Left half of a toy dinosaur's hollow tail, which plugs on the body and balances a heavy head. Datum: the body's lower fork axis, in the middle plane; x toward the tip, y up, z outward.

- Two springy forks grip 3 mm pins: the lower at (0, 0), z 0 to 2; the upper at (7.0, 8.6), z 6 to 9.6. Both open toward the tip, 40 degrees below x, and the tail is pushed on along that line. Their prongs are 1.2 mm thick at the root, and reach from the body's back, 3.5 mm behind the pin axes, to 1.7 mm beyond them.
- The right half meets it at z 0, with a 2.22 mm dowel, 2.6 long, at (14.5, 15.5), and two barbed tongues at (34.5, 11.8) and (8.0, -9.8). These are 3.2 wide and 1.05 thick, and catch 4.6 mm past the middle plane.
- A stowed tray is held between the halves by a 2.24 mm peg at (13.1, 2.7), z 7.8 to 10.8. From the peg it runs 34.8 mm toward the tip, rising 12 degrees; it is 4.2 mm deep below the peg's axis. Its rim starts 2.4 mm past the peg, and narrows from 19.6 mm wide to 6.4. At the peg it has only two ears, 15.6 mm across their outer faces, which reach 2.2 mm behind and above the peg's axis.
- Put as much weight toward the tip as is practical.
- The toy, up to 60 g, may be lifted by its tail.

The tail is the cheapest counterweight available, so I spend plastic where its lever is longest. The half is an ABS shell whose side wall grows from 1.2 mm at the root to 3 mm near the tip. A separate metal weight would be one more piece to buy and fit.

The two fork pins are moulded posts, 3 mm across. The lower one stands inside the root, whose end wall has holes for the fork's prongs. The upper one stands in a round notch, 10 mm across. A 1.6 mm web ties each post to the wall along the line of pushing, so the web does not block the prongs. Above the lower fork, that post's web is about 3 mm thick.

On the rim are a 2.2 mm dowel hole and two bridges, 4.5 mm long, behind which the tongues catch. Beyond each bridge the wall is open, so the catch face needs no slide. A 2.2 mm bore in an inner boss takes the tray's peg.

The model, in CadQuery:

```python
"""Left tail. The body's lower fork axis, the brief's datum, lies at (0.52, -0.48) here; the axes run the same way."""

import math
import cadquery as cq

WALL, STOUT_WALL = 1.0, 1.2  # a measure for overlaps; the wall at the tail's root
DRAFT = 1.0  # degrees, on walls
CORE_DRAFT = 0.6  # degrees, on ribs, bosses and cores
FLOAT = 0.2  # end float
LEAD_IN = 0.3  # chamfers
EDGE_RADIUS = 0.6
JOIN_LENGTH = 2.6
TONGUE, EYE, EYE_Z = (1.05, 3.2), (1.1, 6), 4.5  # thick and wide; the eye's length
LATCH_BARB_LENGTH = 1.3
LATCH_PLAY = 0.1
LATCH_ROOM = 2
LOWER_POST = (14.6, 1.4)
UPPER_POST = (15.4, 12.5)
TAIL_POST_D = 3
REAR_SLOPE = -5
LOWER_FORK = (LOWER_POST, REAR_SLOPE, TAIL_POST_D, 0.2, 3.55, 1.2, (0, 2))
UPPER_FORK = (UPPER_POST, REAR_SLOPE, TAIL_POST_D, 0.2, 3.5, 1.2, (6, 9.6))
GROOVE_DEPTH = 0.2
TAIL_AT, TAIL_ANGLE = (13.9, 1.5), 35  # on the body
TAIL = [(-6.5, -3.4, 1.2), (5, -10.8, 14), (22, -8.8, 60), (39, -3.2, 45), (53.2, 8.2, 50), (59.8, 18.6, 1.5), (55.6, 18.5, 2), (42, 12.2, 30), (30, 10.6, 4), (16, 18.6, 2), (12, 17.8, 4), (7.9, 13.5, 3), (1.9, 6.5, 3)]
TAIL_ROOM = [(-4.7, -3.1, 0.3), (5.3, -9.5, 13), (21.4, -6.6, 56), (37.6, -0.9, 42), (51, 9.8, 30), (55, 15.2, 0.6), (42.8, 9.7, 32), (29.4, 8, 6), (16.6, 16.6), (12.2, 16.2, 2.8), (8.8, 12.7, 1.8), (2.8, 5.7, 1.8)]
TAIL_NOTCH_AT, TAIL_NOTCH_D, NOTCH_CHAMFER_Z, NOTCH_CHAMFER = (5.8, 9.5), 10, 10.6, 3
TAIL_RIDGE = [(-9, 4, 12.4, STOUT_WALL), (8, 0.5, 13, 1.4), (28, 0.5, 12, 2.6), (45, 7, 8.6, 3), (63, 22, 3, 3)]  # x, y, half width, wall
FLANK_ABOVE, FLANK_BELOW = 0.13, 0.28  # fall of the flank on each side of the ridge
TAIL_GROOVE, TAIL_GROOVE_WIDTH = [(21, -10), (28, 0), (29.6, 5), (29.4, 13)], 0.6
TAIL_PIN_AT, TAIL_PIN_D, TAIL_BOSS_D, TAIL_VENT_D = (15, 15), 2.2, 4.2, 1
TAIL_LATCHES = [((35, 11.3), 98), ((8.5, -10.3), -90)]
POST_WEB = 1.6  # ties each post to the wall
ROOT_GAP, ROOT_GAP_ANGLE, ROOT_GAP_Z = (3, -2.2, 8.4, 1.5), 55, 4  # from the notch's centre
CARRIER_AT = (11.5, 1.8)
CARRIER_PITCH = 12
CARRIER_EAR = (0, 6.2, 5.4, 7.8)
CARRIER_PEG_X = 2.2
CARRIER_PEG_Y = 10.8


def polar(radius, angle, about=(0, 0)):
    return about[0] + radius * math.cos(math.radians(angle)), about[1] + radius * math.sin(math.radians(angle))


def bearing(a, b):
    """The direction from a to b, in degrees."""
    return math.degrees(math.atan2(b[1] - a[1], b[0] - a[0]))


def turn(point, angle, about=(0, 0)):
    """A point of a frame that stands at about and is turned by angle."""
    return polar(math.hypot(*point), bearing((0, 0), point) + angle, about)


LOWER_AT, UPPER_AT = (turn((x - TAIL_AT[0], y - TAIL_AT[1]), -TAIL_ANGLE) for x, y in (LOWER_POST, UPPER_POST))  # in the tail's frame
CARRIER_SOCKET = polar(CARRIER_PEG_X, CARRIER_PITCH, CARRIER_AT)


def rectangle(x0, y0, x1, y1):
    return [(x0, y0), (x1, y0), (x1, y1), (x0, y1)]


def placed(corners, at, angle):
    return [(*turn(c[:2], angle, at), *c[2:]) for c in corners]


def flipped(corners):
    """The outline on the other side of the X axis."""
    return [(c[0], -c[1], *c[2:]) for c in reversed(corners)]


def both_sides(corners):
    return corners, flipped(corners)


def bends(corners):
    """Each corner, the direction in which it is reached, and the bend there."""
    for before, corner, after in zip(corners[-1:] + corners[:-1], corners, corners[1:] + corners[:1]):
        heading = bearing(before, corner)
        yield corner, heading, (bearing(corner, after) - heading + 180) % 360 - 180


def inset(corners, by):
    """The outline moved inward, as the inside of a wall."""
    moved = []
    for corner, heading, bend in bends(corners):
        point = polar(by / math.cos(math.radians(bend / 2)), heading + bend / 2 + 90, corner)
        moved.append((*point, *(max(r - math.copysign(1, bend) * by, 0.25) for r in corner[2:])))
    return moved


def outline(corners, offset, plane="XY"):
    """A closed wire at an offset from the plane; a corner's third number is its radius."""
    path = cq.Workplane(plane).workplane(offset=offset)
    for i, (corner, heading, bend) in enumerate(bends(corners)):
        radius = corner[2] if len(corner) == 3 else 0
        half = math.radians(abs(bend) / 2)
        reach = radius * math.tan(half)
        start = polar(-reach, heading, corner)
        path = path.lineTo(*start) if i else path.moveTo(*start)
        if radius:
            middle = polar(radius / math.cos(half) - radius, heading + bend / 2 + math.copysign(90, bend), corner)
            path = path.threePointArc(middle, polar(reach, heading + bend, corner))
    return path.close()


def prism(corners, z0, z1, draft=CORE_DRAFT):
    """An outline at z0, carried to z1 and narrowing on the way by its draft."""
    if not draft:
        return outline(corners, z0).extrude(z1 - z0)
    end = inset(corners, abs(z1 - z0) * math.tan(math.radians(draft)))
    return cq.Workplane(obj=cq.Solid.makeLoft([outline(corners, z0).val(), outline(end, z1).val()], True))


def turned(at, steps):
    """A round feature through (diameter, z) steps."""
    profile = [(0, steps[0][1]), *((d / 2, z) for d, z in steps), (0, steps[-1][1])]
    return cq.Workplane("XZ").polyline(profile).close().revolve(360, (0, 0, 0), (0, 1, 0)).translate((*at, 0))


def taper(length, draft=CORE_DRAFT):
    """What a diameter loses to draft."""
    return 2 * abs(length) * math.tan(math.radians(draft))


def boss(at, d, root, tip):
    """A drafted post or core, d across at its tip."""
    return turned(at, [(d + taper(tip - root), root), (d, tip)])


def bore(at, d, mouth, end, lead=LEAD_IN):
    """A straight hole with a lead-in."""
    return turned(at, [(d + 2 * lead, mouth), (d, mouth + math.copysign(lead, end - mouth)), (d, end)])


def eye_slot(at, angle):
    """The tongue's way under the eye, with room to bend inward; beyond the eye it opens the wall."""
    half = TONGUE[1] / 2 + 1.5 * LATCH_PLAY
    return prism(placed(rectangle(-TONGUE[0] - LATCH_ROOM, -half, 0.05, half), at, angle), 0, EYE_Z + LATCH_BARB_LENGTH + 3 * LATCH_PLAY)


def eye(at, angle):
    """A bridge on a half shell's rim, behind which the other half's tongue catches."""
    return prism(placed(rectangle(-WALL / 2, -EYE[1] / 2, EYE[0], EYE[1] / 2), at, angle), 0, EYE_Z)


def rim_edges(part, chosen):
    """The edges round the patch of chosen faces."""
    edges = [edge for face in part.faces().vals() if chosen(face) for edge in face.Edges()]
    return [edge for edge in edges if sum(edge.isSame(other) for other in edges) == 1]


def tail_flank(depth=0.0, room=False):
    """All that lies a depth under the tail's ridged flank, or under its wall."""
    reach = 24
    rows = [(x, y, z - (wall if room else depth)) for x, y, z, wall in TAIL_RIDGE]
    sections = [outline([(y - reach, -10), (y + reach, -10), (y + reach, z - reach * FLANK_ABOVE), (y, z, 6), (y - reach, z - reach * FLANK_BELOW)], x, "YZ").val() for x, y, z in rows]
    return cq.Workplane(obj=cq.Solid.makeLoft(sections))


def tail_notch(wall=0.0):
    d = TAIL_NOTCH_D + 2 * wall
    return turned(TAIL_NOTCH_AT, [(d - LEAD_IN, 0), (d, NOTCH_CHAMFER_Z - wall / 2), (d + 2 * NOTCH_CHAMFER, NOTCH_CHAMFER_Z + NOTCH_CHAMFER - wall / 2)])


def fork_holes():
    """Where the prongs of the body's lower fork pass the tail's root wall."""
    back, root = LOWER_FORK[4:6]
    return [placed(corners, LOWER_AT, REAR_SLOPE - TAIL_ANGLE) for corners in both_sides(rectangle(-back - WALL, POST_WEB / 2, -TAIL_POST_D / 2, TAIL_POST_D / 2 + root + 2 * FLOAT))]


def post_web(at, start, end, width=POST_WEB):
    """A web along the line on which the tail is plugged on."""
    return placed(rectangle(start, -width / 2, end, width / 2), at, REAR_SLOPE - TAIL_ANGLE)


def root_gap():
    return placed(rectangle(*ROOT_GAP), TAIL_NOTCH_AT, ROOT_GAP_ANGLE)


high = TAIL_RIDGE[1][2] + STOUT_WALL
lower, upper = LOWER_FORK[-1][1] + FLOAT / 2, UPPER_FORK[-1][0] - FLOAT / 2

tail = prism(TAIL, 0, high, DRAFT).intersect(tail_flank())
tail = tail.newObject(rim_edges(tail, lambda face: face.normalAt().z > 0.6)).fillet(EDGE_RADIUS)
tail = tail.cut(tail_notch())

# the room, less its bosses and the post for the lower fork
room = (
    prism(TAIL_ROOM, 0, high, DRAFT)
    .intersect(tail_flank(room=True))
    .cut(tail_notch(STOUT_WALL))
    .cut(turned(LOWER_AT, [(TAIL_POST_D, 0), (TAIL_POST_D, lower), (TAIL_POST_D + taper(high), high)]))
    .cut(prism(post_web(LOWER_AT, -TAIL_POST_D, 0), 0, lower, 0))
    .cut(prism(post_web(LOWER_AT, -TAIL_POST_D, 0, TAIL_POST_D + FLOAT), high, lower))
    .cut(boss(TAIL_PIN_AT, TAIL_BOSS_D, high, 0))
    .cut(boss(CARRIER_SOCKET, TAIL_BOSS_D, high, CARRIER_EAR[3]))
)
tail = tail.cut(room)

# the post for the upper fork stands in the notch
tail = tail.union(turned(UPPER_AT, [(TAIL_POST_D + taper(upper), 0), (TAIL_POST_D, upper), (TAIL_POST_D, UPPER_FORK[-1][1])]))
tail = tail.union(prism(post_web(UPPER_AT, 0, TAIL_POST_D + LEAD_IN), 0, upper))

# groove round the tail
groove = prism([(x + TAIL_GROOVE_WIDTH / 2, y) for x, y in TAIL_GROOVE] + [(x - TAIL_GROOVE_WIDTH / 2, y) for x, y in reversed(TAIL_GROOVE)], 0, high, 0)
groove = groove.cut(prism(inset(TAIL, GROOVE_DEPTH), 0, high, DRAFT).intersect(tail_flank(GROOVE_DEPTH)))
tail = tail.cut(groove)

tail = tail.cut(bore(CARRIER_SOCKET, TAIL_PIN_D, CARRIER_EAR[3], CARRIER_PEG_Y + FLOAT))
for at in (LOWER_AT, TAIL_PIN_AT):
    tail = tail.cut(boss(at, TAIL_VENT_D, high, high / 2))
for hole in fork_holes():
    tail = tail.cut(prism(hole, 0, lower))
tail = tail.cut(prism(root_gap(), 0, ROOT_GAP_Z))

tail = tail.cut(bore(TAIL_PIN_AT, TAIL_PIN_D, 0, JOIN_LENGTH + FLOAT))
for latch in TAIL_LATCHES:
    tail = tail.union(eye(*latch)).cut(eye_slot(*latch))

result = tail
```
